One end of a wall-hung fan-coil case, 610 mm high and 200 deep, needs its side wall. Datum: x inward from the outer face, y back from the case front, z up from the foot. Screws are 4.2 mm tapping.

- Front panels lie on y = 0.8. Screws: x 7, z 378 and 590; x 96, z 9 and 148.
- Top plate lies on z = 609. Screws: x 10, y 10 and 190; x 11, y 56.5 and 136.5.
- Back panel's inner face: y = 199.2. Its returns screw on at y 188, z 115, 356, 597; spare 540.
- Screws pass through into deck and base at (y, z) 22, 233; 130, 233; 40, 20; 130, 20.
- Pipe opening: y 25–118, z 400–503; cover screws y 17, z 396 and 505.
- Drain spigot: 26 mm, at 31, 284.
- Grommet holes: 12 mm, at 100, 110 and 145, 110.
- Screw tips pass at 32, 180; 48, 180; 129.5, 35.
- Load 150 N; damp air; 4,000 yearly.

The wall is 1 mm galvanised DX51D. A turret punch suits it, because one setting makes the many holes and also forms the raised ring round the drain. A press brake then folds the flanges.

The front and top flanges are 18 mm wide, enough for the screws 7 to 11 mm in. Below z = 222 the front flange widens to 106 mm: the lower screws sit 96 mm in, so 8.4 mm of sheet remains beyond their holes. A small lip, 46 mm wide, turns forward at the foot.

Screws that bite here get 3.2 mm holes, and those that pass through get 4.8 mm. The 150 N load leaves by the three screws to the back panel, which gives 150 / (3 x 4.2 x 1) = 12 MPa of bearing stress. The drain hole is 28 mm, 1 mm clear all round the spigot. The web ends 0.8 mm short of the back panel, so the two never fight for the same corner.

The part in CadQuery (millimetres):

```python
"""Right side. Here x runs from the far end of the case: the outer face lies at x = 1140, and inward is -x. y and z are the brief's."""

import math

import cadquery as cq

W, D, H = 1140, 200, 610
SKIN = 0.8
T = 1
RIM = 18
PILOT = 3.2
CLEAR = 4.8
LOWER_W = 1056
POST_X, POST_H = 1034, 222  # wide front flange of the right side
LIP_X, LIP_END, LIP = 1088, W - 6, 10  # its foot lip
BASE_SCREW_Z = 20
DUCT_X = 20
DUCT_Y0 = 18
DUCT_Y1 = 175
DUCT_MID = (DUCT_Y0 + DUCT_Y1) / 2
DUCT_END_PITCH = 80
COVER_Y0 = 9
COVER_Y1 = 120
COVER_Z0 = 388
COVER_Z1 = 513
PIPE_WINDOW = (COVER_Y0 + 16, COVER_Z0 + 12, COVER_Y1 - 2, COVER_Z1 - 10)
WAYS, WAY_D = [(100, 110), (145, 110)], 12  # into the fan chamber: for the motor's leads and, apart, for the sensors'
STRIP_AT, CAPACITOR_AT = (40, 180), (100, 35)  # y and z of the terminal strip and the capacitor in the control box, which is screwed to the outside of this wall
DRAIN_Y = 31
DRAIN_Z = 284
DRAIN_D = 26
DRAIN_RING = 39
DRAIN_RING_H = 2


def spaced(middle, pitch, count):
    return [middle + (i - (count - 1) / 2) * pitch for i in range(count)]


# x and z, through the front
EDGE_SCREWS = [(W - 7, z) for z in (378, 590)]
LOWER_END_SCREWS = [(LOWER_W - 12, z) for z in (9, 148)]
# x and y, through the top
DUCT_SCREWS = [(W - DUCT_X + RIM / 2, y) for y in spaced(DUCT_MID, DUCT_END_PITCH, 2)]
CORNER_SCREWS = [(W - 10, y) for y in (10, D - 10)]
# y and z, through the web
RETURN_SCREWS = [(D - 12, z) for z in spaced(356, 241, 3)]
SPARE_HOLES = [(D - 12, 540)]
COVER_SCREWS = [(COVER_Y0 + 8, z) for z in (COVER_Z0 + 8, COVER_Z1 - 8)]
FRAME_HOLES = [(22, 233), (130, 233), (40, BASE_SCREW_Z), (130, BASE_SCREW_Z)]  # y and z, through the sides into partition and base
STRIP_PITCH = 8
CAPACITOR_HX = 29.5
STRIP_SCREWS = [(STRIP_AT[0] + side * STRIP_PITCH, STRIP_AT[1]) for side in (-1, 1)]
CAPACITOR_SCREW = (CAPACITOR_AT[0] + CAPACITOR_HX, CAPACITOR_AT[1])


def pins(plane, origin, points, d, deep=8):
    """Cutters for holes through the sheet at this plane."""
    return cq.Workplane(plane, origin=origin).pushPoints(points).circle(d / 2).extrude(deep / 2, both=True)


def flange(start, sheet, along, run, length, t):
    """A square bend and its flange. The outer corner runs from start; 'sheet' points into the parent."""
    outer = 2 * t - 2 * t * math.sqrt(0.5)
    inner = 2 * t - t * math.sqrt(0.5)
    return (
        cq.Workplane(cq.Plane(origin=start, xDir=sheet, normal=along))
        .moveTo(2 * t, 0)
        .threePointArc((outer, outer), (0, 2 * t))
        .lineTo(0, length)
        .lineTo(t, length)
        .lineTo(t, 2 * t)
        .threePointArc((inner, inner), (2 * t, t))
        .close()
        .extrude(run)
    )


# the web, and flanges at the front and the top
top = H - T
web_y = SKIN + 2 * T
back = D - 2 * SKIN
part = (
    cq.Workplane("XY", origin=(W - T, web_y, 0))
    .box(T, back - web_y, top - 2 * T, centered=False)
    .union(flange((W, SKIN, 0), (0, 1, 0), (0, 0, 1), top - 3 * T, RIM, T))
    .union(flange((W, SKIN + 3 * T, top), (0, 0, -1), (0, 1, 0), back - SKIN - 3 * T, RIM, T))
)

# the wide front flange and its foot lip
post = cq.Workplane("XY", origin=(POST_X, SKIN, 0)).box(W - RIM - POST_X, T, POST_H, centered=False)
relief = (
    cq.Workplane("XY", origin=(LIP_X - 2 * T, SKIN, 0))
    .box(LIP_END - LIP_X + 4 * T, T, 2 * T, centered=False)  # room for the lip's bend, with its reliefs
)
part = (
    part.union(post)
    .cut(relief)
    .union(flange((LIP_X, SKIN + T, 0), (0, 0, 1), (1, 0, 0), LIP_END - LIP_X, LIP, T))
)

# openings in the web
y0, z0, y1, z1 = PIPE_WINDOW
window = (
    cq.Workplane("YZ", origin=(W, 0, 0))
    .moveTo(y0, z0)
    .rect(y1 - y0, z1 - z0, centered=False)
    .extrude(-T)
)
part = part.cut(window).cut(pins("YZ", (W, 0, 0), WAYS, WAY_D))

# the embossed ring around the drain
r = DRAIN_RING / 2
ring = cq.Workplane(
    obj=cq.Solid.makeCone(r + DRAIN_RING_H, r, DRAIN_RING_H, cq.Vector(W, DRAIN_Y, DRAIN_Z), cq.Vector(1, 0, 0))
)
part = (
    part.union(ring)
    .cut(ring.translate((-T, 0, 0)))
    .cut(pins("YZ", (W, 0, 0), [(DRAIN_Y, DRAIN_Z)], DRAIN_D + 2))
)

# screw holes
part = (
    part.cut(pins("XZ", (0, 0, 0), EDGE_SCREWS + LOWER_END_SCREWS, PILOT))
    .cut(pins("XY", (0, 0, H), CORNER_SCREWS + DUCT_SCREWS, PILOT))
    .cut(pins("YZ", (W, 0, 0), RETURN_SCREWS + COVER_SCREWS + SPARE_HOLES, PILOT))
    .cut(pins("YZ", (W, 0, 0), FRAME_HOLES, CLEAR))
    .cut(pins("YZ", (W, 0, 0), [CAPACITOR_SCREW, *STRIP_SCREWS], CLEAR))  # lets their tips pass
)

result = part
```
